The user reads and touches this cover sheet on a small table unit. It lies in a recess of 107.2 x 73.2 mm with 23.6 mm corner radii, whose rim stands 2.8 mm above the supporting plate. That plate is 104.7 x 70.7 mm, and a rubber seal lies in the gap round it, which the sheet has to roof. Under the plate's openings sit lamps, which should be invisible when off, and three capacitive touch springs. Drips and wiping are normal; the surface should stay below the rim. One per unit makes 20,000 a year.

Touch keys and lamps both work through a closed sheet, so the panel needs no holes, and drips find none. Smoked polycarbonate hides the lamps until they light, and it does not crack when it is cut on a steel-rule die. But it hides the touch springs too, and on a blank sheet the user cannot see where to press. So three key marks (mode, start and pause, level) are screen-printed on its top before it is cut, in a light, metal-free ink that stands wiping. Mode is four squares, start and pause a triangle with two bars, and level three rising bars. They lie on the long centre line, 7, 19.5 and 32 mm to the right of the middle. Each is 5 mm high and at most 6 mm wide, so it stays inside the 8 mm circle of the spring under it. The ink adds only about 0.02 mm to the sheet's height. The outline also fits turned half round, so the sheet is glued down with its marks to the user's right.

The sheet is 1 mm thick: thin enough for the touch springs, and its surface ends 1.8 mm under the rim, out of the way of knocks. It is held on the plate by adhesive.

The outline is 106.4 x 72.4 mm with 23.2 mm corners. That leaves about 0.4 mm to the recess all round, so it drops in without trimming. It also overhangs the plate by almost 0.9 mm, which covers most of the seal's gap and keeps the seal from climbing out.

CAD program (FreeCAD, mm):

```python
"""Top panel."""

import math
import FreeCAD as App
import Part
from FreeCAD import Vector

TUB_L = 110
TUB_H = 46
TUB_R = 25
TUB_LEAN = 2.4
TUB_W = 76
FOOT_H = 1.5
RIM_Z = FOOT_H + TUB_H
PANEL_T, PANEL_SUNK, PLAY = 1, 1.8, 0.25
RIM_T = 1.3  # the wall above the ledge on which the carrier lies
CARRIER_TOP = RIM_Z - PANEL_SUNK - PANEL_T
SEAL_ROOM = 1.9
LEDGE_Z = CARRIER_TOP - SEAL_ROOM - 1.3
KEYS = ((7, 0), (19.5, 0), (32, 0))  # mode, start and pause, level
MARK_H, INK_T = 5, 0.02  # height of the key marks, and their film of ink


def lean(z):
    """How far the tub's wall stands in from the rim at a height."""
    return (RIM_Z - z) * math.tan(math.radians(TUB_LEAN))


def tub_outline(less):
    r = TUB_R - less
    x, y = TUB_L / 2 - TUB_R, TUB_W / 2 - TUB_R  # centres of the corners
    up = Vector(0, 0, 1)
    return Part.Face(Part.Wire([
        Part.makeCircle(r, Vector(x, y, 0), up, 0, 90),
        Part.makeLine(Vector(x, y + r, 0), Vector(-x, y + r, 0)),
        Part.makeCircle(r, Vector(-x, y, 0), up, 90, 180),
        Part.makeLine(Vector(-x - r, y, 0), Vector(-x - r, -y, 0)),
        Part.makeCircle(r, Vector(-x, -y, 0), up, 180, 270),
        Part.makeLine(Vector(-x, -y - r, 0), Vector(x, -y - r, 0)),
        Part.makeCircle(r, Vector(x, -y, 0), up, 270, 360),
        Part.makeLine(Vector(x + r, -y, 0), Vector(x + r, y, 0)),
    ]))


PANEL_LESS = RIM_T + lean(LEDGE_Z) + PLAY


def ink_bar(x, y, width, height):
    """A printed rectangle, from the middle of its lower side."""
    return Part.makeBox(width, height, INK_T, Vector(x - width / 2, y, PANEL_T))


def make_top_panel():
    """With the key marks that are printed on its top."""
    panel = tub_outline(PANEL_LESS).extrude(Vector(0, 0, PANEL_T))
    marks = []

    x0, y0 = KEYS[0]  # four squares
    side = MARK_H - 3
    for dx in (-1.5, 1.5):
        for dy in (-1.5, 1.5):
            marks.append(ink_bar(x0 + dx, y0 + dy - side / 2, side, side))

    x0, y0 = KEYS[1]  # a triangle and two bars
    triangle = Part.makePolygon([
        Vector(x0 - 3, y0 - MARK_H / 2, PANEL_T),
        Vector(x0 + 0.2, y0, PANEL_T),
        Vector(x0 - 3, y0 + MARK_H / 2, PANEL_T),
        Vector(x0 - 3, y0 - MARK_H / 2, PANEL_T),
    ])
    marks.append(Part.Face(triangle).extrude(Vector(0, 0, INK_T)))
    for x in (1.15, 2.55):
        marks.append(ink_bar(x0 + x, y0 - MARK_H / 2, 0.9, MARK_H))

    x0, y0 = KEYS[2]  # three rising bars
    for x, height in ((-1.9, 1.8), (0, 3.4), (1.9, MARK_H)):
        marks.append(ink_bar(x0 + x, y0 - MARK_H / 2, 1.2, height))

    return panel.multiFuse(marks).removeSplitter()


result = make_top_panel()
Part.show(result)
```
